- Contact bumper across the nose of a site robot; it must touch a foot lying below the scanner's view, from 40 mm above the floor.
- Datum: middle plane x = 0, nose toward -y, floor z = 0.
- Carried by an upright padded bar: pad face at y = -424, x within ±182, z = 44 to 88; M3 threads at x = ±170, z = 51 and 81.
- Moves 32 mm toward +y; 80 N at the end of the stroke.
- Must clear, through the stroke: a fixed scanner at (0, -351), 50 square up to z = 92 and 43 round up to z = 129; guide blocks at x = ±90; 100 mm caster wheels swivelling about (±194, -269) with 25 trail; the mask's edge at z = 105, and behind y = -275 the mask's side walls, which reach down to z = 32 with their inner faces at x = ±299.
- When a corner is hit, its tail must land on fixed stops at y = -239, x = ±268 to ±294.
- Room: x = ±305, y from -435, z from 30.
- Knocks, grit, wet floors. 100 a year.

At 100 a year a wide shell with rounded corners suits vacuum forming: one hollow tool, ASA, 1.2 degrees of draft. The draw doubles the sheet's area, from about 900 to 1800 cm2, so a wall of 3 mm on average takes 6 mm sheet. The carrier's face is upright, so the shell hangs tilted by its draft and the four countersunk holes are drilled to match.

The front wall reaches y = -427 and the sides x = ±297.5, from 35 to 98 mm high at the front. That covers a foot and passes under the mask's edge. Corners of 105 mm radius let a glancing hit slide. Behind them the sides turn in by 18 degrees and end near x = ±288, in line with the stops. At full stroke they pass inside the mask's side walls with 3 mm to spare.

The top would strike the fixed parts as the bumper moves in, so it is routed open behind y = -354. What remains is a stiffening shelf in front and a narrow rim along each side. A deeper notch at the middle leaves the scanner 5 mm beyond the full stroke.

The part in CadQuery (millimetres):

```python
"""Bumper, with its top level as it is formed; bumper_place() tilts it by its draft to where it hangs on the robot."""

import math
import cadquery as cq

CLEAR = {3: 3.4, 4: 4.5, 5: 5.5, 6: 6.6, 8: 9, 10: 11, 12: 13, 20: 21}  # clearance holes, ISO 273
SUNK_HEAD = 2.24  # head of an ISO 10642 screw, in diameters
WALL = 3
DRAFT = 1.2  # on the walls that lie along the pull of a hollow forming tool
TAPER = math.tan(math.radians(DRAFT))
NOSE_Y = -411
NOTCH_Y = -275
BUMPER_TRAVEL, BUMPER_SHELF_Y, BUMPER_SHELF_X = 32, -354, 245
BUMPER_X, BUMPER_FRONT, BUMPER_BACK, BUMPER_TOP, BUMPER_LOW, BUMPER_R, BUMPER_EDGE = 297.5, NOSE_Y - 16, NOTCH_Y - 1, 98, 35, 105, 6
BUMPER_TAIL_ANGLE = 18
BUMPER_SCREWS = [(x, z) for x in (-170, 170) for z in (-15, 15)]
GUIDE_Z = 66
SCANNER_Y = -351
SCANNER_HEAD = 43


def rounded(*corners):
    """A polygon; a third number at a corner is its radius."""
    points = [c[:2] for c in corners]
    sketch = cq.Sketch().polygon(points + points[:1])
    for x, y, *radius in corners:
        if radius:
            sketch = sketch.reset().vertices(cq.selectors.NearestToPointSelector((x, y, 0))).fillet(radius[0])
    return sketch.reset()


def mirrored(*half):
    """A polygon from its +X half."""
    return rounded(*half, *[(-x, *rest) for x, *rest in half[::-1] if x])


def bumper_form(inset, back):
    """The bumper's body, from the floor up; its walls close in toward the top."""
    half, front = BUMPER_X - inset + BUMPER_LOW * TAPER, BUMPER_FRONT + inset - GUIDE_Z * TAPER
    radius, turn = BUMPER_R - inset, math.radians(BUMPER_TAIL_ANGLE)
    corner = half - radius + radius * math.tan(math.pi / 4 + turn / 2)
    return (
        cq.Workplane("XY")
        .placeSketch(mirrored((corner, front, radius), (corner - (back - front) * math.tan(turn), back)))
        .extrude(BUMPER_TOP - inset, taper=DRAFT)
        .faces(">Z")
        .edges("not >Y")
        .fillet(BUMPER_EDGE - inset)
    )


def bumper_place():
    """It leans by its draft, so that its face stands upright on the carrier."""
    return cq.Location((0, BUMPER_FRONT, GUIDE_Z), (DRAFT, 0, 0)) * cq.Location((0, -BUMPER_FRONT, -GUIDE_Z))


def bumper_face():
    """The workplane of the screws, on the bumper's front."""
    upright = cq.Plane.named("XZ", (0, BUMPER_FRONT, GUIDE_Z))
    return cq.Workplane(cq.Plane(bumper_place().inverse * upright.location))


def bumper_relief():
    """Room in the bumper's top for the scanner, the guides and the casters."""
    half, rim, slant = SCANNER_HEAD / 2 + 7, BUMPER_X - 22, BUMPER_SHELF_Y + 40
    return mirrored((half, SCANNER_Y - SCANNER_HEAD / 2 - BUMPER_TRAVEL - 5, half - 1), (half, BUMPER_SHELF_Y, 8), (BUMPER_SHELF_X, BUMPER_SHELF_Y, 20),
                    (rim, slant, 20), (rim, BUMPER_BACK + 20))


outside, inside = bumper_form(0, BUMPER_BACK + 10), bumper_form(WALL, BUMPER_BACK + 20)
extent = cq.Workplane("XY", origin=(0, BUMPER_BACK - 200, BUMPER_LOW)).box(
    3 * BUMPER_X, 200, BUMPER_TOP, centered=(True, False, False)
)
relief = cq.Workplane("XY").placeSketch(bumper_relief()).extrude(BUMPER_TOP + 5)

result = (
    outside.cut(inside)
    .intersect(extent)
    .cut(relief)
    .copyWorkplane(bumper_face())
    .pushPoints(BUMPER_SCREWS)
    .cskHole(CLEAR[3], 3 * SUNK_HEAD, 90, depth=WALL + 1)
)
```
